The shaft of a 7000 rpm servo motor carries 2.82 N m, and 200 N across its free end, 9.85 mm ahead of the mounting face. From that face, rearward positive: the 9 j6 output end starts at -19.7 mm, with a 3 x 3 x 14 key and an M3 thread. A seal lip may run on 11 mm between -2.2 and 5 mm. A 12 mm bore bearing sits at 9 to 17 mm. Rotor sleeves with a 14 mm bore fill 32 to 83 mm, on a 3 mm key. A keyed brake hub, 12 mm bore and 9 mm long, starts at 104.1 mm and must slide 4 mm forward for repairs. A 10 mm bore bearing, 8 mm wide, starts at 135.3 mm and locates the shaft. An encoder with an 8 mm bore and a flat goes over the shaft's rear end; the floor of its bore lies at 154 mm, and an M3 screw holds it. We make 4,000 a year.

I turn it from 42CrMo4 and grind the seats between centres. A 16 mm collar from 17 to 32 mm is the stop for the front bearing on one side and the sleeves on the other. Behind it every step is smaller than the last, 13.97, 13.6, 11.98, 10 and 8 mm, so sleeves, hub, bearing and encoder all go on from the rear.

The 11.98 mm seat starts at 100.1 mm, which gives the hub its 4 mm of travel. The rear bearing lies between a shoulder and a retaining ring in a 9.6 mm groove.

Grinding reliefs, 1.1 mm wide and 0.2 mm deep, let the wheel run out at the shoulders. The one beside the front bearing sees the highest bending stress: 4.5 N m over 153 mm³ is 29 MPa, low for this steel.

The three keyways lie in one line and are milled in one clamping. A flat 3.5 mm from the axis sets the encoder's angle.

The part in OpenSCAD (millimetres):

```openscad
// Shaft.

$fn = 96;

eps = 0.01;

FLANGE_L = 9;
HOUSING_L = 94;
MIDDLE_L = 26.7;
HOUSING_AT = FLANGE_L;                               // stations behind the mounting face
MIDDLE_AT = HOUSING_AT + HOUSING_L;
REAR_AT = MIDDLE_AT + MIDDLE_L;
PILOT_L = 2.5;
SPIGOT_L = 4.5;
RECESS_L = SPIGOT_L + 0.1;
PITCH = [[2.5, 0.45], [3, 0.5], [4, 0.7]];           // thread diameter, pitch
DRILL_POINT = 140;
FRONT_BORE = 12;
REAR_BORE = 10;
BEARING_W = 8;
FRONT_BEARING_AT = 9;
JOURNAL_PRESS = 0.005;                               // journals k5; both outer rings slide into H7 seats
BEARING_SINK = 1;
REAR_BEARING_Z = RECESS_L + BEARING_SINK;
REAR_BEARING_AT = REAR_AT + REAR_BEARING_Z;
POST_Z = 18.6;
LAMINATION_T = 0.5;
LAMINATIONS = 102;
STATOR_AT = 32;
STACK_L = LAMINATION_T * LAMINATIONS;
STATOR_MID = STATOR_AT + STACK_L / 2;
SLEEVE_BORE = 14;
SLEEVE_PLAY = 0.03;
BRAKE_L = 18;
BRAKE_GAP = 0.2;
ARMATURE_T = 2.5;
BRAKE_SPRING_T = 0.3;
HUB_BORE = 12;
HUB_L = 9;
HUB_SLIDE = 4;
BRAKE_STAND = 0.2;                                   // the field stands clear of the bulkhead, so its pilot clamps the bearing's outer ring
BRAKE_PILOT_L = BEARING_SINK + BRAKE_STAND;
BRAKE_AT = REAR_BEARING_AT - BRAKE_PILOT_L;
ARMATURE_AT = BRAKE_AT - BRAKE_L - BRAKE_GAP - ARMATURE_T;
HUB_AT = ARMATURE_AT - BRAKE_SPRING_T - HUB_L;
ARM_T = 0.4;
ARM_GAP = 1;
ENCODER_SOCKET_Z = 4.3;
ENCODER_AT = REAR_AT + POST_Z + ARM_T + ARM_GAP;
SHAFT_D = 9;
SHAFT_OUT = 19.7;
END_TAP = 9;
CENTRE_D = 4;
SHAFT_CHAMFER = 0.4;
KEY_W = 3;
KEYWAY_W = 2.98;
KEYWAY_DEPTH = 1.8;
KEYWAY_END = -3.4;
SEAL_LAND_D = 11;
COLLAR_D = 16;
NECK_D = 13.6;
STUB_D = 8;
STUB_L = 7;
STUB_TAP = 7.5;
SEAL_LAND_AT = 0.3 - PILOT_L;
STUB_FLAT = 3.5;
STUB_FLAT_L = 6.5;
SHAFT_END = ENCODER_AT + ENCODER_SOCKET_Z;
RELIEF_W = 1.1;
RELIEF_DEPTH = 0.2;
RING_T = 1;
SLIP = 0.02;
RING_GROOVE_D = 9.6;                                 // DIN 471
SHAFT_STEPS = [                                      // diameter, from, to
    [SHAFT_D, -SHAFT_OUT, SEAL_LAND_AT],
    [SEAL_LAND_D, SEAL_LAND_AT, FRONT_BEARING_AT - 1],
    [FRONT_BORE + JOURNAL_PRESS, FRONT_BEARING_AT - 1, FRONT_BEARING_AT + BEARING_W],
    [COLLAR_D, FRONT_BEARING_AT + BEARING_W, STATOR_AT],
    [SLEEVE_BORE - SLEEVE_PLAY, STATOR_AT, STATOR_AT + STACK_L],
    [NECK_D, STATOR_AT + STACK_L, HUB_AT - HUB_SLIDE],
    [HUB_BORE - SLIP, HUB_AT - HUB_SLIDE, REAR_BEARING_AT],
    [REAR_BORE + JOURNAL_PRESS, REAR_BEARING_AT, SHAFT_END - STUB_L],
    [STUB_D - SLIP, SHAFT_END - STUB_L, SHAFT_END],
];
RELIEFS = [                                          // for grinding: diameter and front edge
    [FRONT_BORE - 2 * RELIEF_DEPTH, FRONT_BEARING_AT + BEARING_W - RELIEF_W],
    [SLEEVE_BORE - 2 * RELIEF_DEPTH, STATOR_AT],
    [HUB_BORE - 2 * RELIEF_DEPTH, HUB_AT - HUB_SLIDE],
    [REAR_BORE - 2 * RELIEF_DEPTH, REAR_BEARING_AT],
];
BEARING_RING_AT = REAR_BEARING_AT + BEARING_W;
RING_GROOVE = [RING_GROOVE_D, BEARING_RING_AT + RING_T - RELIEF_W];  // the ring bears on its rear wall
SHAFT_GROOVES = concat(RELIEFS, [RING_GROOVE]);
SLEEVE_KEY_L = 36;
SLEEVE_KEY_AT = STATOR_MID;
HUB_KEY_L = 6;
HUB_KEY_AT = HUB_AT + HUB_L / 2;
KEYWAYS = [                                          // shaft diameter, length, middle
    [SHAFT_D, SHAFT_OUT + KEYWAY_END + KEY_W, (KEYWAY_END - SHAFT_OUT - KEY_W) / 2],
    [SLEEVE_BORE, SLEEVE_KEY_L, SLEEVE_KEY_AT],
    [HUB_BORE, HUB_KEY_L, HUB_KEY_AT],
];

function tap_drill(d) = d - lookup(d, PITCH);

function drilled_depth(d, depth) = depth + 1.6 * lookup(d, PITCH);

function point_length(d) = d / 2 / tan(DRILL_POINT / 2);

// A blind thread from z = 0 downward, with the tap drill's run-out and point.
module tapped_hole(d, depth) {
    core = tap_drill(d);
    bottom = drilled_depth(d, depth);
    rotate_extrude()
        polygon([
            [0, eps], [d / 2, eps], [d / 2, -depth], [core / 2, -depth],
            [core / 2, -bottom], [0, -bottom - point_length(core)],
        ]);
}

// A 60 degree centre from z = 0 downward.
module centre_hole(d) {
    rotate_extrude()
        polygon([[0, eps], [d / 2, eps], [d / 2, 0], [0, -d / 2 / tan(30)]]);
}

module end_hole(depth) {
    tapped_hole(3, depth);
    centre_hole(CENTRE_D);
}

// Radial and axial size of the lead-in from a neighbouring step.
function lead_in(d, neighbour) =
    let (rise = (d - neighbour) / 2)
    rise < 0 ? [0, 0]
    : rise < 0.55 ? [rise, 0.8]
    : neighbour > 0 ? [0.2, 0.2]
    : [SHAFT_CHAMFER, SHAFT_CHAMFER];

// Radius and height from the tip to the rear end. Each step has a lead-in on the side away from the collar: a chamfer, or a cone if the step is slight.
function shaft_outline(steps = SHAFT_STEPS) = [
    for (i = [0 : len(steps) - 1])
        let (
            d = steps[i][0],
            start = steps[i][1],
            end = steps[i][2],
            front = lead_in(d, i == 0 ? 0 : steps[i - 1][0]),
            rear = lead_in(d, i == len(steps) - 1 ? 0 : steps[i + 1][0])
        )
        each [
            [d / 2 - front[0], start],
            [d / 2, start + front[1]],
            [d / 2, end - rear[1]],
            [d / 2 - rear[0], end],
        ]
];

module half_section() {
    difference() {
        polygon(concat([[0, -SHAFT_OUT]], shaft_outline(), [[0, SHAFT_END]]));
        for (groove = SHAFT_GROOVES)
            translate([groove[0] / 2, groove[1]])
                square([COLLAR_D, RELIEF_W]);
    }
}

module keyway(d, length, middle) {
    translate([d / 2 - KEYWAY_DEPTH, 0, middle])
        rotate([90, 0, 90])
            linear_extrude(KEY_W)
                hull()
                    for (side = [-1, 1])
                        translate([0, side * (length - KEYWAY_W) / 2])
                            circle(d = KEYWAY_W);
}

module shaft() {
    difference() {
        rotate_extrude()
            half_section();
        for (key = KEYWAYS)
            keyway(key[0], key[1], key[2]);
        translate([STUB_FLAT, -STUB_D / 2, SHAFT_END - STUB_FLAT_L])
            cube([STUB_D, STUB_D, STUB_FLAT_L + eps]);
        translate([0, 0, -SHAFT_OUT])
            rotate([180, 0, 0])
                end_hole(END_TAP);
        translate([0, 0, SHAFT_END])
            end_hole(STUB_TAP);
    }
}

shaft();
```
